Rear half of a portable dehumidifier's cabinet, 100,000 a year, with mains wiring inside. Datum: floor, mid-width, mid-depth; x forward, mm.

- Front half: joint at x 5, 276 wide, z 10 to 485, grooved inside its rim; holes for 4.2 × 50 screws at y ±127, z 456 and y ±128, z 58.
- Tank, holding 22 N of water: whole width behind x -13.5, z 71 to 274; leaves rearward, on grooves at y ±72.
- Handle, 201 wide, 25 thick: folds flat, turns about x -20.5, z 472 on 5 × 30 pins, lifts 113 N.
- Coil 170 × 152, face x -61, centre z 366; drip tray's screws y ±108, z 294.
- Base on this half's floor: screws x -76, y ±40.
- Snap-in grille 244 × 157, centre z 367.5; filter 204 × 144 behind it.
- Key and lamps: x -36, y 20, -26, -50; their housing's screws y ±40, z 460.
- Humidity sensor: y -111, z 335, in room air.
- Mains cord, 7 thick: leaves through the joint toward -y, z 33.
- Inner housing: bulges round the compressor, radius 58.5 about x 20, y 0; its catch for the tank, 12 wide at y 88, reaches back to x -39 in the bay's floor.

No 12.5 ball may enter.

Nearly everything the user touches meets this shell, so I make it one injection moulding in flame-retardant ABS, 2.5 mm thick and drawn along the depth. Only the key and lamp holes need a slide.

The tank's opening cuts through both flanks and leaves an 18 mm post on each side. Even if the posts carried the whole handle load, 113 / (2 × 18 × 2.5) is only 1.3 MPa of tension. The pins stand 16.5 mm behind the posts' middle, which adds 113 × 16.5 / (2 × 2.5 × 18² / 6) = 6.9 MPa of bending; the 8.2 in all is still far below the 40 or so at which ABS yields. A floor with two rails closes the bay below the tank and falls outward, so drips that land on it run out. Its 16 mm notch for the tank's catch is open, though, and the drip tray drips from an edge at x -29, y 75 to 91. With the catch at y 88 the notch would lie right below that edge, and with the tank out, water would get past the catch into the base. So I put the notch at y 60, from y 52 to 68: the rail at y 72 stands between, and the drips land on solid floor. The inner housing's designer is asked to move the catch 28 mm inward, from y 88 to y 60, and the tank's designer to move the groove for it by as much. Until they do, this shell doesn't fit the brief's inner housing: a catch at y 88 runs into solid floor. Both moves must therefore be settled before the parts are made.

The handle's pins sit in slots that open toward the joint and so draw straight; the lift acts across the slots, against solid wall. Long wells bring the screw heads to within 3 mm of the joint. A 1.1 mm lip enters the front half's groove.

The intake slots are 11 mm high, which stops the ball, and leave about 15,100 mm² for air. A collar at the sides and top of the coil's face keeps air from passing beside it.

CAD program (FreeCAD, mm):

```python
"""Rear shell."""

import FreeCAD as App
import Part
from FreeCAD import Vector
from math import acos, cos, degrees, radians, sin, tan

WALL, THIN, DRAFT, LEAST = 2.5, 2, 1, 0.6
SLOPE = tan(radians(DRAFT))
STACK = 0.7  # room between the shells and what stands on the base
PILOT = {2.9: 2.3, 3.5: 2.8, 4.2: 3.35}
CLEAR = {2.9: 3.2, 3.5: 3.9, 4.2: 4.6}
BOSS = {2.9: 6.2, 3.5: 7.2, 4.2: 8.5}
WIDTH, DEPTH, BOTTOM, TOP, SEAM = 276, 185, 10, 485, 5
CORNER, BOW, BLEND = 40, 1340, 3
TOP_KNEE, TOP_BEVEL, LOW_KNEE, LOW_BEVEL = 465, 26.5, 27, 21
WELL_Y, WELL_Z = (127.3, 129.5), (456, 58)
WELLS = [(s * y, z) for y, z in zip(WELL_Y, WELL_Z) for s in (-1, 1)]
WELL_D, WELL_FLOOR = 12.5, SEAM - 3
SHELL_SCREWS = [(s * y, z) for y, z in zip((WELL_Y[0], WELL_Y[1] - 1.3), WELL_Z) for s in (-1, 1)]  # the lower pair sits inboard, clear of the flanks
CORD_Z = 33
CORD_HOLE = 12
LIP_Z = (70, 444)
UNDER_X, UNDER_Y = 68, 116  # the opening that the base closes
PIVOT = Vector(-20.5, 0, 472)
RECESS_X, RECESS_Y, RECESS_DEPTH, RECESS_BLEND = -7.8, 101.3, 25.2, 1.2
PLATFORM_X, PLATFORM_Y, PLATFORM_R = -67, 79.5, 25
PIN_HOLE = 5.2
PANEL_X, KEY_Y, LAMP_Y, KEY_HOLE, LAMP_HOLE = -36, 20, (-26, -50), 10.5, 6
PANEL_HOLES = [(KEY_Y, KEY_HOLE), *((y, LAMP_HOLE) for y in LAMP_Y)]
GRILLE_Y, GRILLE_Z, GRILLE_R, GAP = 121.5, (289, 446), 12, 0.4
SLOT_W, SLOT_R, COLUMN_PITCH, ROW_PITCH, ROWS, ROW_Z = 64, 5, 69.5, 15.7, 9, 367
VENT_Y = -111
CATCH_Y = 84
CATCH_W = 14
INTAKE_X = -69
GUARD_H = 11
TAB_Y = 50
LATCH_X = -84
FILTER_Y = 102
FILTER_Z = (294, 438)
HOOK_Z = (335, 398)
TANK_X = -13.5
TANK_Z = (71, 274)
TANK_R = 10
RAIL_Y, RAIL_Z, RAIL_END, SILL_X = 72, 76, -78, -11
DETENT, DETENT_W = Vector(-35, 60, TANK_Z[0] + 0.8), 12  # inboard of the rail, which keeps the drip tray's drips from the notch
RIM_Z = 26.1
BASE_SCREWS = [(-76, t * 40) for t in (-1, 1)]
PUMP = Vector(20, 0, 0)
BULGE_R = 56
TRAY_X = -65.5
TRAY_Z = (276, 296)
TRAY_SCREWS = [(INTAKE_X, s * 108, 294) for s in (-1, 1)]
EVAPORATOR_FINS = (16, 1.4, 122)
FIN_T = 0.15
COIL_X = (-61, -19)
COIL_Z = 290
TUBES = 8
TUBE_PITCH = 19
COIL_Y, COIL_TOP = ((EVAPORATOR_FINS[2] - 1) * EVAPORATOR_FINS[1] + FIN_T) / 2, COIL_Z + TUBES * TUBE_PITCH
BOARD_T = 1.6
HOUSING_X = (-54, -8)
HOUSING_SCREWS = [(HOUSING_X[0] + 3, s * 40, 460) for s in (-1, 1)]
SENSOR = Vector(INTAKE_X - 2.5, VENT_Y, 335)  # the humidity sensor stands in the room air that the grille's vent lets in
SENSOR_REST_Z, SENSOR_LEAD_Z, SENSOR_BOSS = 308, 350, 10.5
AXES = {"x": Vector(1, 0, 0), "y": Vector(0, 1, 0), "z": Vector(0, 0, 1)}
DECK = App.Placement(Vector(SEAM, 0, TOP), App.Rotation(AXES["y"], -DRAFT))  # the drafted top face


def placed(shape, place):
    shape.Placement = place * shape.Placement
    return shape


def polygon(points):
    return Part.Face(Part.makePolygon(points + points[:1]))


def tapered(arcs, height, draft):
    """A drafted solid that stands on z = 0; its outline is a counterclockwise list of arcs
    (centre, radius, first angle, last angle), joined by their common tangents."""
    inset, up = height * tan(radians(draft)), Vector(0, 0, height)
    faces, low, high = [], [], []
    for (c, r, start, end), (c2, r2, _, _) in zip(arcs, arcs[1:] + arcs[:1]):
        first = Vector(cos(radians(start)), sin(radians(start)), 0)
        last = Vector(cos(radians(end)), sin(radians(end)), 0)
        side = Part.LineSegment(c + first * r, c + first * (r - inset) + up).toShape()
        faces.append(side.revolve(c, AXES["z"], end - start))
        low.append(Part.makeCircle(r, c, AXES["z"], start, end))
        high.append(Part.makeCircle(r - inset, c + up, AXES["z"], start, end))
        p, q = c + last * r, c2 + last * r2
        if (q - p).Length > 1e-6:
            p_up, q_up = c + last * (r - inset) + up, c2 + last * (r2 - inset) + up
            faces.append(polygon([p, q, q_up, p_up]))
            low.append(Part.LineSegment(p, q).toShape())
            high.append(Part.LineSegment(p_up, q_up).toShape())
    faces += [Part.Face(Part.Wire(low)), Part.Face(Part.Wire(high))]
    return Part.makeSolid(Part.makeShell(faces))


def block(x, y, z, along="z", r=0, draft=DRAFT):
    """A drafted block between three pairs of limits; the pair along the axis (x or z) runs from root to tip."""
    mx, my, mz = sum(x) / 2, sum(y) / 2, sum(z) / 2
    if along == "x":
        u, v, w, across, root = y, z, x, AXES["y"], Vector(x[0], my, mz)
    else:
        u, v, w, across, root = x, y, z, AXES["x"], Vector(mx, my, z[0])
    a, b, height = abs(u[1] - u[0]) / 2, abs(v[1] - v[0]) / 2, abs(w[1] - w[0])
    if r:
        corners = [(a - r, b - r), (r - a, b - r), (r - a, r - b), (a - r, r - b)]
        solid = tapered([(Vector(p, q, 0), r, 90 * k, 90 * k + 90) for k, (p, q) in enumerate(corners)], height, draft)
    else:
        inset = height * tan(radians(draft))
        solid = Part.makeWedge(-a, 0, -b, inset - b, inset - a, a, height, b, b - inset, a - inset)
        solid = solid.rotated(Vector(0, 0, 0), AXES["x"], 90)
    way = AXES[along] * (1 if w[1] > w[0] else -1)
    return placed(solid, App.Placement(root, App.Rotation(across, way.cross(across), way, "ZXY")))


def box(x, y, z, along="z", r=0):
    return block(x, y, z, along, r, 0)


def peg(at, along, length, d, draft=LEAST):
    """A round peg or hole, d across at its start and narrowing by the draft."""
    way = AXES[along] * (1 if length > 0 else -1)
    end = d / 2 - abs(length) * tan(radians(draft))
    if draft:
        return Part.makeCone(d / 2, end, abs(length), Vector(at), way)
    return Part.makeCylinder(d / 2, abs(length), Vector(at), way)


def rod(at, along, length, d):
    return peg(at, along, length, d, 0)


def boss(mouth, along, length, screw):
    """A screw boss from its mouth back to the wall that carries it."""
    return peg(mouth, along, length, BOSS[screw], -LEAST)


def pilot(mouth, along, length, screw):
    return peg(mouth, along, length, PILOT[screw])


def profile(points, reach):
    """A side profile of (x, z) corners, extruded across the width to reach on both sides."""
    return polygon([Vector(x, -reach, z) for x, z in points]).extrude(Vector(0, 2 * reach, 0))


def span(middle, size):
    return middle - size / 2, middle + size / 2


def both(half):
    return -half, half


def plan(inset=0):
    """The body's outline: drafted flanks that run on past the seam, a bowed face, round corners."""
    near, y, r, middle = SEAM + 60, WIDTH / 2 - inset, CORNER - inset, BOW - DEPTH / 2
    flank = 90 + DRAFT  # the way the flank faces
    reach = (y + (middle - SEAM) * SLOPE) * cos(radians(DRAFT)) - r
    turn = flank + degrees(acos(reach / (BOW - CORNER)))  # where the corner meets the bow
    corner_x = middle + (BOW - CORNER) * cos(radians(turn))
    corner_y = (BOW - CORNER) * sin(radians(turn))
    near_y = y + (near - SEAM) * SLOPE - r / cos(radians(DRAFT))
    return [
        (Vector(near, near_y, 0), r, 0, flank),
        (Vector(corner_x, corner_y, 0), r, flank, turn),
        (Vector(middle, 0, 0), BOW - inset, turn, 360 - turn),
        (Vector(corner_x, -corner_y, 0), r, 360 - turn, 360 - flank),
        (Vector(near, -near_y, 0), r, 360 - flank, 360),
    ]


def half(inset=0):
    """The solid body behind the seam, bevelled at top and bottom; inset moves its flanks and ends in."""
    low, high = LOW_KNEE + inset * tan(radians(LOW_BEVEL / 2)), TOP_KNEE - inset * tan(radians(TOP_BEVEL / 2))
    outline = plan(inset)
    head = tapered(outline, TOP + 1 - high, TOP_BEVEL).translated(Vector(0, 0, high))
    foot = tapered(outline, low - BOTTOM + 1, LOW_BEVEL).rotated(Vector(0, 0, 0), AXES["x"], 180).translated(Vector(0, 0, low))
    far, bottom, top = SEAM - 100, BOTTOM + inset, TOP - inset
    side = profile([(SEAM, bottom), (far, bottom + 100 * SLOPE), (far, top - 100 * SLOPE), (SEAM, top)], WIDTH)
    body = tapered(outline, high - low, 0).translated(Vector(0, 0, low))
    body = body.fuse(head).fuse(foot).common(side)
    if not inset:
        body = body.makeFillet(BLEND, [e for e in body.Edges if e.BoundBox.ZLength < 3 and abs(e.CenterOfMass.x - SEAM) > 1])
    return body


def seam_openings():
    """What is cut from the shell's rim: the opening under the base, its screw slots and the cord hole."""
    cuts = [block((SEAM, -UNDER_X), both(UNDER_Y), (BOTTOM - 3, RIM_Z), "x"), rod((SEAM, -WIDTH / 2 + 8, CORD_Z), "y", -50, CORD_HOLE)]
    return cuts + [block((1 - UNDER_X, x - 2), span(y, 4.2), (BOTTOM - 1, RIM_Z - 5), "x") for x, y in BASE_SCREWS]


def platform(inset=0):
    """The control platform, about the seam."""
    x, y, front = PLATFORM_X + inset - SEAM, PLATFORM_Y - inset, RECESS_X - SEAM
    back_y, front_y = y - (front - x) * SLOPE, y - (front - 10) * SLOPE
    corners = [(x, -back_y), (10, -front_y), (10, front_y), (x, back_y)]
    body = polygon([Vector(p, q, -50) for p, q in corners]).extrude(Vector(0, 0, 100))
    return body.makeFillet(PLATFORM_R - inset, [e for e in body.Edges if e.BoundBox.XMax < x + 1 and e.BoundBox.ZLength > 1])


def scoop(edge, lean, bite, radius, grow):
    """A finger scoop: a leaning cylinder that bites into an edge."""
    place = App.Placement(Vector(edge), App.Rotation(AXES["y"], lean)) * App.Placement(Vector(bite - radius, 0, 0), App.Rotation(AXES["z"], 180))
    return placed(rod((0, 0, -14), "z", 28, 2 * (radius + grow)), place)


def rear_dents(grow=0):
    """The hollows in the rear shell's outside: handle recess, intake recess and finger scoops."""
    front, y = RECESS_X + grow - SEAM, RECESS_Y + grow
    corners = [(front, -y), (front, y), (front - 100, y + 100 * SLOPE), (front - 100, -y - 100 * SLOPE)]
    recess = polygon([Vector(p, q, -RECESS_DEPTH - grow) for p, q in corners]).extrude(Vector(0, 0, RECESS_DEPTH + grow + 5))
    recess = recess.cut(platform(grow))
    recess = recess.makeFillet(RECESS_BLEND + grow, min(recess.Faces, key=lambda f: f.CenterOfMass.z).Edges)
    edge = GAP + grow + 0.4
    return [placed(recess, DECK),
            block((-100, INTAKE_X + grow), both(GRILLE_Y + edge), (GRILLE_Z[0] - edge + 0.2, GRILLE_Z[1] + edge - 0.2), "x", GRILLE_R + edge),
            scoop((-DEPTH / 2, 0, TOP - RECESS_DEPTH - 1.7), 35, 5, 94, grow),
            *[scoop((-90, s * CATCH_Y, GRILLE_Z[1] + GAP), -35, 2.8, 19, grow) for s in (-1, 1)]]


def well(y, z, grow=0):
    return peg((-85, y, z), "x", WELL_FLOOR + 85 + min(grow * 2, 3), WELL_D + 0.2 + 2 * grow)


def tank_opening():
    top, low, far = TANK_Z[1] + GAP, TANK_Z[0] - GAP, -120
    opening = profile([(TANK_X + GAP, low), (far, low - 1), (far, top + 1), (TANK_X + GAP, top)], 180)
    return opening.makeFillet(TANK_R + GAP, [e for e in opening.Edges if e.BoundBox.XMin > TANK_X and e.BoundBox.YLength > 1])


def detent_notch():
    return block((SEAM, DETENT.x - 6), span(DETENT.y, DETENT_W + 4), (TANK_Z[0] - 8, TANK_Z[0] + 8), "x")


def sill():
    """The floor of the tank's bay, with its two rails: it closes off the machine, and drips run off it outward."""
    z = TANK_Z[0] - GAP
    return (
        profile([(-95, z - 3.3), (-21, z - 2.6), (SILL_X, z - 1.6), (SILL_X, z + 1.5), (-95, z + 0.5)], 150)
        .common(half(1))
        .cut([tank_opening(), rod(PUMP, "z", 100, 2 * (BULGE_R + WALL + STACK)), detent_notch()])
        .fuse([block((SILL_X, RAIL_END), span(s * RAIL_Y, 4), (z - 1.5, RAIL_Z), "x", draft=LEAST) for s in (-1, 1)])
    )


def pin_slot(start, end):
    """A slot for one of the handle's pins, open toward the seam."""
    r, x, z = PIN_HOLE / 2, PIVOT.x, PIVOT.z
    wide = r + 20 * SLOPE
    a, b = Vector(x + 20, start, z - wide), Vector(x, start, z - r)
    c, d = Vector(x, start, z + r), Vector(x + 20, start, z + wide)
    outline = [Part.LineSegment(a, b), Part.Arc(b, Vector(x - r, start, z), c), Part.LineSegment(c, d), Part.LineSegment(d, a)]
    return Part.Face(Part.Wire([e.toShape() for e in outline])).extrude(Vector(0, end - start, 0))


def rear_windows():
    """Openings that reach the rear shell from inside: for the grille's catches and tabs, under the filter hooks, and for the handle's pins."""
    inside = INTAKE_X + 8
    cuts = [block((inside, LATCH_X), span(s * CATCH_Y, CATCH_W + 2), (GRILLE_Z[1] - 1, GRILLE_Z[1] + 4), "x") for s in (-1, 1)]
    cuts += [block((inside, LATCH_X), span(s * TAB_Y, CATCH_W + 2), (GRILLE_Z[0] - 4, GRILLE_Z[0] + 1), "x") for s in (-1, 1)]
    cuts += [block((inside, INTAKE_X - 2.4), (s * (FILTER_Y - 3), s * (FILTER_Y + 0.4)), span(z, 13), "x") for s in (-1, 1) for z in HOOK_Z]
    walls = (PLATFORM_Y - 4, PLATFORM_Y + 0.3), (RECESS_Y - 0.3, RECESS_Y + 4)
    return cuts + [pin_slot(t * a, t * b) for a, b in walls for t in (-1, 1)]


def panel_holes():
    return [rod((PANEL_X, y, TOP - 4), "z", 10, d) for y, d in PANEL_HOLES]


def sensor_pilot():
    return pilot(SENSOR, "x", SENSOR_BOSS - 1.8, 2.9)


def intake_slots(x, reach, height):
    """Three columns of nine slots, the outer ones ending at reach."""
    inner = COLUMN_PITCH - SLOT_W / 2
    return [box(x, y, span(ROW_Z + (k - ROWS // 2) * ROW_PITCH, height), "x", SLOT_R) for k in range(ROWS) for y in ((-reach, -inner), both(SLOT_W / 2), (inner, reach))]


floor = INTAKE_X + WALL
room = half(WALL).cut(rear_dents(WALL))
for y, z in WELLS:
    web = block((-85, SEAM), (y, y * 1.2), span(z, 13), "x", draft=LEAST)  # web to the flank
    room = room.cut([well(y, z, THIN), web])

shell = half().cut(rear_dents()).cut(room)
shell = shell.cut([well(y, z) for y, z in WELLS] + [rod((SEAM, y, z), "x", -4, CLEAR[4.2]) for y, z in SHELL_SCREWS])
shell = shell.cut([tank_opening(), *seam_openings(), *panel_holes()])
shell = shell.fuse(sill())
shell = shell.fuse([peg((floor, y, z), "x", TRAY_X - floor, 8) for _, y, z in TRAY_SCREWS])  # pads against the drip tray
shell = shell.cut([rod(at, "x", TRAY_X - INTAKE_X, CLEAR[2.9]) for at in TRAY_SCREWS])
shell = shell.cut([*intake_slots((INTAKE_X - 1, floor + 1), COIL_Y, GUARD_H), box((INTAKE_X - 1, floor + 1), span(VENT_Y, 8.5), span(SENSOR_LEAD_Z, 5), "x", 1)])
for s in (-1, 1):
    ribs = [
        box((SEAM - 1, SEAM + 2.5), (s * (WIDTH / 2 - WALL), s * (WIDTH / 2 - 1.4)), LIP_Z),
        block((floor, COIL_X[0] + 1), span(s * (COIL_Y + 2.2), 1.8), (TRAY_Z[1] + STACK, COIL_TOP - 2), "x"),  # air collar
    ]
    for z in HOOK_Z:  # filter hooks
        ribs.append(block((INTAKE_X, INTAKE_X - 2.4), (s * (FILTER_Y + 0.3), s * (FILTER_Y + 2.3)), span(z, 10), "x"))
        ribs.append(block((INTAKE_X - 2.4, INTAKE_X - 4), (s * (FILTER_Y - 0.7), s * (FILTER_Y + 2.3)), span(z, 9.9), "x", draft=30))
    shell = shell.fuse(ribs)
shell = shell.fuse(block((floor, COIL_X[0] - STACK), both(COIL_Y + 2), (COIL_TOP - 4, COIL_TOP - 2.2), "x"))
shell = shell.fuse([block((INTAKE_X, INTAKE_X - 3), both(30), span(z, 1.6), "x") for z in (FILTER_Z[0] - 1, FILTER_Z[1] + 1)])  # filter ledges
shell = shell.cut(rear_windows())
for _, y, z in HOUSING_SCREWS:
    mouth, reach = (HOUSING_X[0], y, z), PLATFORM_X + WALL - HOUSING_X[0]
    shell = shell.fuse(boss(mouth, "x", reach - 0.5, 2.9))
    shell = shell.cut(pilot(mouth, "x", reach - 0.7, 2.9))
shell = shell.fuse([
    boss(SENSOR, "x", INTAKE_X - SENSOR.x, 2.9),
    boss(SENSOR + Vector(SENSOR_BOSS, 0, 0), "x", floor - SENSOR.x - SENSOR_BOSS, 2.9),
    block((INTAKE_X, SENSOR.x - BOARD_T), span(VENT_Y, 15.4), span(SENSOR_REST_Z, 1.6), "x"),  # a notched rest keeps the sensor from turning
])
shell = shell.cut([box((SENSOR.x, SENSOR.x - BOARD_T), span(VENT_Y, 12.4), span(SENSOR_REST_Z, 2)), sensor_pilot()])

result = shell.removeSplitter()
Part.show(result)
```
